Each cross arm of a sheet lifter hangs from a carriage that an operator pushes along a level beam, 80 mm square with 8 mm corner radii, and clamps by hand with an M10 knob from the front. Screws near the beam's ends keep the outer carriages on it. We need the part that runs on the beam. A 60 mm square sleeve, 220 mm long, is joined crosswise under it and hangs 1.64 kN up to 47 mm to one side of its middle. One of the three carriages works beneath a plate 12 mm above the beam, between two blocks 200 mm apart, and should move at least 50 mm each way there. The shop is dusty, the beam is painted, and 600 are needed a year.

A closed square sleeve cannot fall off the beam between its stops and needs no rollers, which suits a slide that is moved only when the sheet size changes. I saw it from 90 mm square S355 tube with a 4 mm wall. The bore is then 82 mm, which gives 1 mm of play a side over paint and dust. Tube as bought does not ensure this. With 1% on the outside and 10% on the wall, the bore may be as small as 90 - 0.9 - 8.8 = 80.3 mm and the beam as large as 80.8 mm, and welded tube has a seam inside as well. So I order the tube with a bore of at least 81.5 mm, measured clear of the seam, and lengths with less go back; 600 pieces a year take only nine lengths of 6 m. The seam is ground flush in each sawn piece, which must then pass an 81.5 mm square gauge with 8 mm corners before anything is welded to it, and again afterwards, as welding can draw the walls inward. Where a welded piece sticks on the gauge, it is ground until it passes, but only on the bottom and side walls, as the top wall has no weld and bends hardest. On the largest beam this leaves 81.5 - 80.8 = 0.7 mm of play in all, or 0.5 mm over paint 0.1 mm thick, which still lets the part slide.

The length is 80 mm. Between blocks 200 mm apart that allows 60 mm of travel each way. The offset load is 1,640 x 47 = 77 N m, which the length takes as a couple of about 1 kN at its ends. The two side walls, one of them weakened by the knob's hole, carry the weight at 1,640 / ((80 + 67.5) x 4) = 2.8 MPa on average. The top wall works harder. Half the weight and the couple together press one end on the beam with 1,640 / 2 + 77,080 / 80 = 1,784 N, half of it at each edge of the beam's 64 mm flat, 11 mm inside the middle of a side wall. If 20 mm of the length takes that, the wall bends at 892 x 11 / (20 x 4 x 4 / 6) = 184 MPa, about half the yield strength of S355. With the wall at its thinnest, 3.6 mm, it is 892 x 11.2 / (20 x 3.6 x 3.6 / 6) = 231 MPa, about two thirds. Above the beam the tube stands 6 mm high at most if both tubes are of nominal size. With the largest tube, its thinnest wall and the smallest beam it is 90.9 - 3.6 - 79.2 = 8.1 mm, two thirds of the room under the plate.

A 12.5 mm hole in the middle of the front face locates an M10 weld nut for the knob, since the wall is too thin for a lasting thread. The part is zinc plated after welding.

CAD program (build123d, mm):

```python
"""Beam slider."""

import math
from collections import namedtuple
from build123d import *

Thread = namedtuple("Thread", "d pitch")
M8 = Thread(8, 1.25)
M10 = Thread(10, 1.5)
WELD_NUT = {M8: (10.5, 14, 6.5), M10: (12.5, 17, 8)}  # DIN 929: hole, across flats, height
Y = Vector(0, 1, 0)
Drilling = namedtuple("Drilling", "at along d depth thread thread_depth mouth", defaults=(None, 0, 0))
SLIDER, SLIDER_L = 90, 80  # inside, the seam is ground flush and the bore passes an 81.5 mm square gauge, before and after welding
SLEEVE_WALL = 4
SLEEVE_R = 8
SLIDER_HOLES = [Drilling((0, -SLIDER / 2, 0), Y, WELD_NUT[M10][0], 2 * SLEEVE_WALL)]
DRILL_POINT = math.radians(59)
CUT = Mode.SUBTRACT


def half_section(*points):
    """The section of a round piece, as radius and height."""
    with BuildSketch(Plane.XZ) as section:
        Polygon(*points, align=None)
    return section.sketch


def square_tube(plane, size, wall, radius):
    with BuildSketch(plane) as section:
        RectangleRounded(size, size, radius)
        RectangleRounded(size - 2 * wall, size - 2 * wall, radius - wall, mode=CUT)
    return section.sketch


def drill(holes):
    for hole in holes:
        r, point = hole.d / 2, hole.d / 2 / math.tan(DRILL_POINT)
        mouth = [(r, 0)]
        if hole.thread:
            mouth = [(hole.thread.d / 2, 0), (hole.thread.d / 2, hole.thread_depth), (r, hole.thread_depth)]
        elif hole.mouth:
            mouth = [(hole.mouth / 2, 0), (r, hole.mouth / 2 - r)]
        plane = Plane(hole.at, z_dir=hole.along)
        revolve(plane.location * half_section((0, 0), *mouth, (r, hole.depth), (0, hole.depth + point)), Axis(hole.at, hole.along), mode=CUT)


with BuildPart() as slider:
    extrude(square_tube(Plane.YZ, SLIDER, SLEEVE_WALL, SLEEVE_R), SLIDER_L / 2, both=True)
    drill(SLIDER_HOLES)

result = slider.part
```
